- Lets a person on the floor open and shut an air valve more than 2 m up, by pulling one side or the other of a hanging cord loop.
- The valve turns 90 degrees between its own stops, 45 degrees to each side of level, and needs about 1 Nm.
- Its stem is 8 mm in diameter with two flats 6 mm apart over a height of 3 mm. An M6 lock nut clamps the lever there.
- The cord is 3 mm thick and hangs from the lever's two ends. A pull should stay below 20 N; a hasty one reaches 50 N.
- Indoor air, some damp.
- 40 a year.

The pull sets the length. At either end position the arm stands at 45 degrees, so a cord hole 83 mm from the stem works on 59 mm, and 1 Nm needs 17 N. The two holes are therefore 166 mm apart, one for each direction.

The stem's flats are 3 mm high, so the lever is 3 mm sheet. Alone, the nut would not surely clamp it: sheet can run 0.2 mm thin, and the nut would then stop on the end of the flats and leave the lever loose by that much. So a shim ring DIN 988 8x14x0.5 goes between the stem's 10 mm shoulder and the lever, which then stands at least 0.3 mm proud of the flats and keeps 2.5 mm of them in its hole. Its hole copies the stem with 0.1 mm clearance a side, and the flats carry the torque.

The lever is 30 mm wide around that hole and tapers toward the ends, as the bending does. At 50 N the middle sees 50 x 83 / 446 = 9 MPa. The cord holes are 4.5 mm, so a 3 mm cord threads easily, and the corners are rounded to 5 mm. The cord bends over the edges of its holes at every pull, and would chafe through on sharp ones. They are therefore countersunk to 5.5 mm on both sides before plating.

Laser cutting makes the flatted hole along with the outline. The S235 is zinc plated against damp.

The model, in build123d:

```python
"""Valve lever."""

from build123d import *

SIDES = (1, -1)
LEVER_LENGTH = 166
LEVER_WIDTH = 30
LEVER_T = 3  # as high as the stem's flats; a 0.5 shim ring behind it lets the nut clamp
STEM = 8
STEM_FLATS = 6

with BuildPart() as part:
    with BuildSketch() as sketch:
        reach = LEVER_LENGTH / 2 + 6
        Polygon((reach, -6), (reach, 6), (0, LEVER_WIDTH / 2), (-reach, 6), (-reach, -6), (0, -LEVER_WIDTH / 2), align=None)
        fillet(sketch.vertices(), 5)
        with Locations(*[(s * LEVER_LENGTH / 2, 0) for s in SIDES]):
            Circle(2.25, mode=Mode.SUBTRACT)
    extrude(amount=LEVER_T)
    chamfer(part.edges().filter_by(GeomType.CIRCLE).group_by(SortBy.RADIUS)[0], 0.5)  # the cord bends over the edges of its holes
    with BuildSketch():
        Circle(STEM / 2 + 0.1)
        Rectangle(2 * STEM, STEM_FLATS + 0.2, mode=Mode.INTERSECT)
    extrude(amount=LEVER_T, mode=Mode.SUBTRACT)

result = part.part
```
